Wheel centre for a heater that is pulled over building sites at walking pace and stands still most of its life.

Datum: the wheel's middle plane, on the axle's line.

- Axle: 20 mm plain steel, not turning.
- Side stops: a 25 mm steel bushing on the inner side and a 30 mm washer on the outer, 66 mm apart.
- Tyre: solid rubber, 305 mm outside. It is stretched over a seat of 196 mm diameter and 53 mm width, and has a groove at mid-width, 1.5 mm deep and 5 mm wide at its mouth. It must not creep off sideways.
- Load: 1,210 N per wheel with a full tank, plus bumps.
- Mud, water, spilt kerosene, frost.
- No bearings to grease.
- 6,000 a year.

At walking pace the hub can run straight on the axle. The pressure is 1,210/(20 × 64) = 0.95 MPa, low enough for polypropylene, which doesn't rust and needs no grease. It has to be an impact-resistant copolymer: the plain homopolymer turns brittle at about 0 °C, and a bump in frost could crack the wheel. At 6,000 a year it is injection moulded in one piece.

The rim is 196 mm across and 54 mm wide, with a 1.5 mm ridge round its middle that fits the tyre's groove and keeps it from creeping sideways. A 3 mm web and eight ribs on each side carry the load to the nave.

The nave is 64 mm long, which leaves 2 mm of side play. A solid nave of 50 mm diameter would cool slowly and sink, so it is cored out from the inner side, leaving a sleeve round the bore, an outer wall and eight thin webs. The outer face stays closed and sheds mud.

Moulding draft would leave the bore tapered, so it is drilled straight afterwards to 20.25 mm, a loose running fit.

CAD program (FreeCAD, mm):

```python
"""Wheel hub. Its bore is moulded with draft, and then drilled straight."""

import math

import FreeCAD as App
import Part
from FreeCAD import Vector

RIM_D = 196
RIM_W = 54
WHEEL_WALL = 3
SPOKES = 8
NAVE_D = 50
NAVE_L = 64
NAVE_BORE = 20.25

ORIGIN = Vector(0, 0, 0)
Z_AXIS = Vector(0, 0, 1)


def radial_bars(x, length, z, height, bottom, top):
    """Bars set out like spokes, their width going from bottom to top."""
    section = Part.makePolygon([
        Vector(x, -bottom / 2, z),
        Vector(x, bottom / 2, z),
        Vector(x, top / 2, z + height),
        Vector(x, -top / 2, z + height),
        Vector(x, -bottom / 2, z),
    ])
    bar = Part.Face(section).extrude(Vector(length, 0, 0))
    return [bar.rotated(ORIGIN, Z_AXIS, i * 360 / SPOKES) for i in range(SPOKES)]


def nave_cores():
    """The nave is cored from the inner side; its outer face is closed."""
    height = NAVE_L - WHEEL_WALL
    draft = height * math.tan(math.radians(0.55))
    base = Vector(0, 0, -NAVE_L / 2)
    r_out = NAVE_D / 2 - 2.4
    r_in = NAVE_BORE / 2 + WHEEL_WALL
    rib = 0.6 * WHEEL_WALL

    outer = Part.makeCone(r_out, r_out - draft, height, base)
    inner = Part.makeCone(r_in, r_in + draft, height, base)
    ribs = radial_bars(0, NAVE_D / 2, -NAVE_L / 2, height, rib, rib + 2 * draft)
    return outer.cut(inner).cut(ribs)


r, w, n, t = RIM_D / 2, RIM_W / 2, NAVE_L / 2, WHEEL_WALL

# the ridge round the rim keys the tyre
points = [
    (NAVE_BORE / 2, 0), (r + 1.5, 0), (r + 1.5, 1.5), (r, 2.5), (r - 0.3, w), (r - t + 0.3, w), (r - t, t / 2),
    (NAVE_D / 2 + 0.4, t / 2), (NAVE_D / 2, n), (NAVE_BORE / 2, n),
]
profile = Part.makePolygon([Vector(x, 0, z) for x, z in points + points[:1]])
hub = Part.Face(profile).revolve(ORIGIN, Z_AXIS, 360)

# the spokes end inside the nave and the rim
spoke_h = w - 2
spokes = radial_bars(
    NAVE_D / 2 - t / 2, r - NAVE_D / 2, 0, spoke_h,
    0.8 * t, 0.8 * t - 2 * spoke_h * math.tan(math.radians(0.6)),
)

hub = hub.fuse(spokes)
hub = hub.fuse(hub.mirror(ORIGIN, Z_AXIS)).cut(nave_cores())

result = hub
Part.show(result)
```
